The cast base of a welding robot is open underneath, and cables lie coiled in the hollow. Close it from below. Your part also carries whatever cable sags onto it, some 30 N.

Measured from the base's vertical axis and its underside: there is a round recess 352 mm in diameter and 7 mm deep, round an opening of about 322 mm. Its floor has four M5 threads, 8 mm deep, at 168 mm radius and 30°, 150°, 210° and 330°. Nothing may stand below the underside, since the base rests there, on two bars 49 mm high along two opposite sides, with 218 mm open between them. Four drains drip into the hollow at 140 mm radius, at 45°, 135°, 225° and 315°, and this liquid must not collect. The shop air carries grinding dust. Quantity: 200 a year.

A flat disc does the job, laser-cut from S235 sheet and zinc-plated against the damp that the drains let in. No bend or flange is needed.

The disc is 350 mm across, which leaves 1 mm all round in the recess and about 14 mm of overlap on its ledge. Depth limits the thickness: 3.04 mm of sheet and a 2.75 mm button head take 5.8 of the 7 mm, so the heads stay 1.2 mm inside the underside. Under 30 N in the middle the sheet, hanging on its four screws, sags only a few tenths of a millimetre.

Four 5.5 mm holes take the M5 screws. Four more of the same size sit straight below the drains, so liquid runs out instead of standing round the cables. They are small enough to keep most of the dust out.

CAD program (FreeCAD, mm):

```python
"""Sole plate. z = 0 is its lower face, which lies 3.96 mm above the base's underside."""

import math
import FreeCAD as App
import Part
from FreeCAD import Vector


def polar(r, angle, at=(0, 0)):
    return at[0] + r * math.cos(math.radians(angle)), at[1] + r * math.sin(math.radians(angle))


def ring(circle, count, start=0, at=(0, 0)):
    return [polar(circle / 2, start + 360 * k / count, at) for k in range(count)]


CLEAR = {3: 3.4, 4: 4.5, 5: 5.5, 6: 6.6, 8: 9, 10: 11, 12: 13.5, 16: 18}  # ISO 273
BASE_DRAINS = ring(280, 4, 45)  # the drains in the base, which give the weep holes their places
SOLE_D = 350
SOLE_SPOTS = [polar(168, angle) for angle in (30, 150, 210, 330)]
SHEET = 3.04

plate = Part.makeCylinder(SOLE_D / 2, SHEET)
holes = [Part.makeCylinder(CLEAR[5] / 2, SHEET + 2, Vector(x, y, -1))
         for x, y in SOLE_SPOTS + BASE_DRAINS]  # screws, and weep holes under the drains

result = plate.cut(holes)
Part.show(result)
```
